In a row of pluggable network modules, a 0.25 mm thick wall stands between each two neighbours. This part sits on the wall's front edge and earths both modules to it.
- The edge is straight and 8.5 mm tall.
- On each face a module passes 0 to 0.4 mm away, 0.2 mm when centred. It slides in and out along the wall, 100 times, and must not catch.
- Two slots go right through the wall, 7.05 to 8.15 mm behind the edge, each 1.6 mm tall, centred 1.8 mm above and below the edge's middle. Both faces have to share them.
- Gaps between contacts on one face: 3 mm at most.
- It goes on from the front, before the wall is built in.
- Indoor air, −55 to 85 °C.
- Four per housing, so 400,000 a year.

Both faces need the same soft contact, so this is one strip of 0.05 phosphor bronze foil, nickel plated, stamped and folded round the edge. At 8.3 long it fits the 8.5 edge.

Each face has two fingers 3.2 wide with 0.4 between them. Their crown stands 0.39 off the wall, so a centred module presses it 0.19. With one module hard over, the foil under it still takes up 0.05, and the far finger keeps about 0.04 of contact.

The fingers end in tongues 1.2 wide that slant into the wall's slots, out of a module's way. Two tongues share each slot from opposite faces, so their lengths differ by 0.4: one ends 7.55 behind the edge, and the other only turns in at 7.6. The longer pair is laid on the wall first. A band left whole behind the fold, 1.9 deep, takes the welds.

The part in FreeCAD (millimetres):

```python
"""Divider spring, lying on its side: x runs along the wall's edge from its middle, y rearward from the edge, z across the wall."""

import math

import FreeCAD as App
import Part
from FreeCAD import Vector

T = 0.25
CORNER_R = 0.15
PORT_H = 8.8
PLAY = 0.1  # from the band to where the fingers rise, and from the tongues' tips to the ends of the gaps
HEIGHT = PORT_H + 2 * T
MID_Z = HEIGHT / 2
FOIL = 0.05
LEAF_Z = (T + FOIL) / 2
INNER_ROOT = 1.9
FINGER_CHAMFER = 0.4
CROWN_Y, CROWN_H = 4.4, 0.35  # of an inner finger; a module presses it 0.2
TONGUE_Y = 6.6
TONGUE_W = 1.2
KNEE_YS, TONGUE_L, TONGUE_DIP = (7.2, 7.6), 0.35, 0.12  # on a divider two share a slot, and the longer is laid on first
SIDE_L = 8.3
SIDE_FINGER_W = 3.2
SIDE_FINGERS = (-1.8, 1.8)


def outline(corners):
    """A closed wire through corners (u, v) or (u, v, radius); the first is sharp."""
    first = Vector(*corners[0][:2], 0)
    edges, last = [], first
    for before, (u, v, *radius), after in zip(corners, corners[1:], corners[2:] + corners[:1]):
        corner = Vector(u, v, 0)
        if not radius:
            edges.append(Part.makeLine(last, corner))
            last = corner
            continue
        r = radius[0]
        back = (Vector(*before[:2], 0) - corner).normalize()
        ahead = (Vector(*after[:2], 0) - corner).normalize()
        half_angle = back.getAngle(ahead) / 2
        reach = r / math.tan(half_angle)
        start, end = corner + back * reach, corner + ahead * reach
        middle = corner + (back + ahead).normalize() * (r / math.sin(half_angle) - r)
        edges += [Part.makeLine(last, start), Part.Arc(start, middle, end).toShape()]
        last = end
    edges.append(Part.makeLine(last, first))
    return Part.Wire(edges)


def bent(path, thickness):
    """The corners of a strip whose middle follows path; a corner's third number is its inside radius."""
    points = [Vector(*c[:2], 0) for c in path]
    ways = [(b - a).normalize() for a, b in zip(points, points[1:])]
    left, right = [], []
    for (u, v, *radius), a, b in zip(path, ways[:1] + ways, ways + ways[-1:]):
        scale = thickness / 2 / (1 + a.dot(b))
        du, dv = -(a.y + b.y) * scale, (a.x + b.x) * scale
        turn = a.cross(b).z
        left.append((u + du, v + dv, *[r + (thickness if turn < 0 else 0) for r in radius]))
        right.append((u - du, v - dv, *[r + (thickness if turn > 0 else 0) for r in radius]))
    return left + right[::-1]


def mirrored(u, half):
    """The corners of half a shape on the left of u, and back on its right."""
    return [(u - w, *rest) for w, *rest in half[::-1]] + [(u + w, *rest) for w, *rest in half]


def inner_leaf(xs, width, knee_y=KNEE_YS[0], way=1):
    """The path of the fingers that meet the module, and the gaps beside them."""
    path = [(0, -LEAF_Z), (INNER_ROOT + PLAY, -LEAF_Z, 0.6), (CROWN_Y, -LEAF_Z - CROWN_H, 1.5),
            (knee_y, -LEAF_Z, 0.3), (knee_y + TONGUE_L, TONGUE_DIP - LEAF_Z)]
    half = [(width / 2, INNER_ROOT, CORNER_R), (width / 2, TONGUE_Y - FINGER_CHAMFER, CORNER_R),
            (TONGUE_W / 2, TONGUE_Y, CORNER_R), (TONGUE_W / 2, knee_y + TONGUE_L + PLAY)]
    xs = [xs[0] - width - 1, *xs, xs[-1] + width + 1]
    gaps = [mirrored((a + b) / 2, [((b - a) / 2 - w, *rest) for w, *rest in half]) for a, b in zip(xs, xs[1:])]
    return [(y, way * z, *r) for y, z, *r in path], gaps


SIDE_LEAF = inner_leaf(SIDE_FINGERS, SIDE_FINGER_W)
DIVIDER_SPRING = SIDE_L, inner_leaf(SIDE_FINGERS, SIDE_FINGER_W, KNEE_YS[1], -1), SIDE_LEAF


def leaf(length, path, gaps):
    profile = Part.Face(outline(bent(path, FOIL)))
    # u to y, v to z
    profile.Placement = App.Placement(Vector(-length / 2, 0, 0), App.Rotation(Vector(1, 1, 1), 120))
    part = profile.extrude(Vector(length, 0, 0))
    for corners in gaps:
        gap = Part.Face(outline(corners)).extrude(Vector(0, 0, HEIGHT))
        gap.translate(Vector(0, 0, -MID_Z))
        part = part.cut(gap)
    return part


def spring(length, upper, lower):
    """Two slotted leaves, joined by a fold round the wall's front edge."""
    inner, outer = T / 2, T / 2 + FOIL
    x = -length / 2
    profile = Part.Wire([
        Part.Arc(Vector(x, 0, outer), Vector(x, -outer, 0), Vector(x, 0, -outer)).toShape(),
        Part.makeLine(Vector(x, 0, -outer), Vector(x, 0, -inner)),
        Part.Arc(Vector(x, 0, -inner), Vector(x, -inner, 0), Vector(x, 0, inner)).toShape(),
        Part.makeLine(Vector(x, 0, inner), Vector(x, 0, outer)),
    ])
    fold = Part.Face(profile).extrude(Vector(length, 0, 0))
    return fold.fuse(leaf(length, *upper)).fuse(leaf(length, *lower)).removeSplitter()


result = spring(*DIVIDER_SPRING)
Part.show(result)
```
